Sea water enters a skimmer's pump at 1,000 l/h through this piece, which must also suck in air from as much as 186 mm below the surface and pin the skimmer's body to the pump with 27 N across it when the full body is lifted. It is pushed by hand through a 21 mm hole in the body, a tube of 140 mm outside with a 3 mm wall, whose outermost point is the datum; the hole is plain all round only from 1.7 to 3.0 mm inward. The pump's inlet socket, 20 mm wide, runs from 6 to 17 mm inward and leads to a 16 mm eye; outside, a 6 mm air nipple of 4 mm bore points at the axis 13 mm from the datum and ends 6.5 mm short of it. Yearly need: 1,000, no metal.

Suction comes first. An 11 mm throat has 95 mm², so 1,000 l/h runs at 2.9 m/s and gives 4.4 kPa by sum, against 1.9 kPa for 186 mm of water. It still has to be run wet. The air enters in the throat, and the bore then widens gently to 16 mm over 25 mm to meet the pump's eye.

It is turned from PVC rod. A 19.6 mm spigot reaches 16 mm in, with a 17.5 x 1.5 mm O-ring at 10 mm for the pump. A raised land of 20.6 mm fills the wall's hole and carries a 17.5 x 2 mm ring at 2.5 mm, inside the plain band. A slope leads the land in.

A 30 mm flange stops against the body and gives fingers a grip. The lift bends the spigot by less than 1 MPa. The nipple is cemented in a 6.2 mm side hole.

The model, in FreeCAD:

```python
"""Venturi. z = 0 lies on the body's wall; the water runs toward -z, and the nipple stands on +x."""

import FreeCAD as App
import Part
from FreeCAD import Vector

SNUG = 0.2
FIT = 0.4
CORD, THIN_CORD, SQUEEZE, GLAND = 2, 1.5, 0.2, 1.4  # O-rings' cords; as shares of a cord, how far it is pressed and the width of its groove
VENTURI_D, VENTURI_FLANGE_D, VENTURI_FLANGE, VENTURI_OUT, NIPPLE_AT = 20, 30, 6, 20, 13
VENTURI_IN, VENTURI_HOLE, THROAT_D, MOUTH_D = 16, 21, 11, 16
VENTURI_RING_AT = 10
WALL_RING_AT = 2.5
WALL_LAND = 5
WALL_LEAD = 0.9
NIPPLE_D = 6
NIPPLE_BORE = 4
NIPPLE_ROOT = 6.5


def gland(bore, z, cord):
    """The corners, upward, of an O-ring's groove in a spigot that fits the bore."""
    r, root, w = (bore - FIT) / 2, bore / 2 - cord * (1 - SQUEEZE), GLAND * cord / 2
    return [(r, z - w), (root, z - w), (root, z + w), (r, z + w)]


r, spigot, land, flange = VENTURI_D / 2, (VENTURI_D - FIT) / 2, (VENTURI_HOLE - FIT) / 2, VENTURI_FLANGE_D / 2
profile = [(MOUTH_D / 2, -VENTURI_IN), (spigot - 0.5, -VENTURI_IN), (spigot, 1 - VENTURI_IN), *gland(VENTURI_D, -VENTURI_RING_AT, THIN_CORD),
           (spigot, -WALL_LAND - WALL_LEAD), (land, -WALL_LAND), *gland(VENTURI_HOLE, -WALL_RING_AT, CORD),
           (land, 0), (flange, 0), (flange, VENTURI_FLANGE - 0.5), (flange - 0.5, VENTURI_FLANGE), (r, VENTURI_FLANGE), (r, VENTURI_OUT),
           (MOUTH_D / 2, VENTURI_OUT), (THROAT_D / 2, NIPPLE_AT + NIPPLE_BORE), (THROAT_D / 2, NIPPLE_AT - NIPPLE_BORE)]
wire = Part.makePolygon([Vector(x, 0, z) for x, z in profile + profile[:1]])
body = Part.Face(wire).revolve(Vector(0, 0, 0), Vector(0, 0, 1), 360)

nipple_hole = Part.makeCylinder(NIPPLE_BORE / 2, r, Vector(0, 0, NIPPLE_AT), Vector(1, 0, 0))
nipple_seat = Part.makeCylinder((NIPPLE_D + SNUG) / 2, r, Vector(NIPPLE_ROOT, 0, NIPPLE_AT), Vector(1, 0, 0))

result = body.cut(nipple_seat).cut(nipple_hole)
Part.show(result)
```
